At the top of each side of a vertical storage carousel a chain wheel idles on a fixed spindle, and that side's whole loop hangs on it: up to 18 kN straight down in the wheel's middle plane, at 9 rpm, indoors. Measured from that plane, the wheel's two sealed ball bearings, 50 x 110 x 27 mm, lie side by side from 27 mm inboard to 27 mm outboard, and their outer rings turn; the frame offers two 10 mm steel plates, at 116 to 126 mm and 186 to 196 mm outboard, with holes cut to suit. The bearings go on from the inboard end and must be held there, nothing may stand more than 15 mm beyond the outer plate, and 240 spindles are needed a year.

The load hangs outside both supports, so bending decides the size. At the inner plate's face the moment is 18 kN x 116 mm = 2,090 N m. A 60 mm diameter sees 98 MPa there, comfortable for S235 under a load that never changes direction. At 50 mm it would be 170 MPa.

So the spindle is turned from bright bar with a 50 mm journal, 53.5 mm long for both bearings, and a 60 mm collar for the rest. The step is also the bearings' shoulder, and bending there is only 40 MPa. The journal is 0.02 mm under size: the load stands still on the inner rings, so they can slide on by hand.

The inner end stops 0.5 mm short of the bearing, so a washer on an M12 screw clamps the rings and not the spindle. The screw's hole is 30 mm deep. The outer end stands 2 mm proud of the outer plate, which leaves an edge to weld to.

The model, in CadQuery:

```python
"""Head spindle. z points outboard from the bearings' inboard face, 27 mm inboard of the wheel's middle plane."""

import cadquery as cq

WIDTH = 3320
TRIM_R = 85
SKIN = 1
FACE_X = WIDTH / 2 - TRIM_R
POST_T = 6
FRAME_X = FACE_X - SKIN - POST_T
FRAME_W = 60
PLATE_T = 10
CHAIN_X = 1442
JOURNAL = 50
BEARING_W = 27
COLLAR_D = 60
SPINDLE_X = CHAIN_X - BEARING_W
END_HOLE = 30


r, seat, end = JOURNAL / 2 - 0.01, 2 * BEARING_W, FRAME_X + FRAME_W + PLATE_T + 2 - SPINDLE_X  # g6: the outer rings turn

journal = (
    cq.Workplane("XY", origin=(0, 0, 0.5))
    .circle(r)
    .extrude(seat - 0.5)
    .faces("<Z").edges().chamfer(1)
)
collar = (
    cq.Workplane("XY", origin=(0, 0, seat))
    .circle(COLLAR_D / 2)
    .extrude(end - seat)
    .faces("<Z").edges().chamfer(0.5)
    .faces(">Z").edges().chamfer(1)
)
end_hole = cq.Workplane("XY", origin=(0, 0, 0.5)).circle(6).extrude(END_HOLE)

result = journal.union(collar).cut(end_hole)
```
